The foot pressure of a sewing machine is set with an upright M6 hand screw on top of the arm. A nut on that screw must lock the setting and also hold down the arm's cover, without tools.

- The nut bears on a flat boss of the painted iron cover, about 20 mm across, with a 6.6 mm hole for the screw.
- Above the thread, the screw thickens to 9 mm. At the lightest setting this shoulder is 12.4 mm above the boss, and it must be able to come down 4 mm.
- The screw's spring thrust, up to about 830 N, is taken by a thread in the arm, not by the nut.
- Vibration at 23 Hz, oily fingers.
- Needed: 300 a year.

Height is the tight dimension. At the heaviest setting, 12.4 - 4 = 8.4 mm remains between boss and shoulder, so the nut is 8 mm high.

To lock by hand against vibration it needs a large grip: 19 mm in diameter, knurled. The lowest 3 mm is turned down to a 12 mm neck, which lifts the knurl off the cover so that fingers get round it and the knurl can't scrape the paint. The neck still bears on a ring 2.7 mm wide round the hole.

The M6 thread runs through the full 8 mm. As the arm carries the spring thrust, the nut sees only its own clamping force, and free-cutting steel 11SMnPb30 is strong enough. It is turned, knurled and tapped from bar, then blackened. Small chamfers take the edge off the knurl.

CAD program (CadQuery, mm):

```python
"""Lock nut."""

import cadquery as cq

d = 19
length = 8
neck = 3
neck_d = 12

# (radius, z) corners revolved about Z
result = (
    cq.Workplane("XZ")
    .polyline([
        (3, 0),
        (neck_d / 2, 0),
        (neck_d / 2, neck),
        (d / 2 - 0.5, neck),
        (d / 2, neck + 0.5),
        (d / 2, length - 0.5),
        (d / 2 - 0.5, length),
        (3, length),
    ])
    .close()
    .revolve(360, (0, 0, 0), (0, 1, 0))
)
```
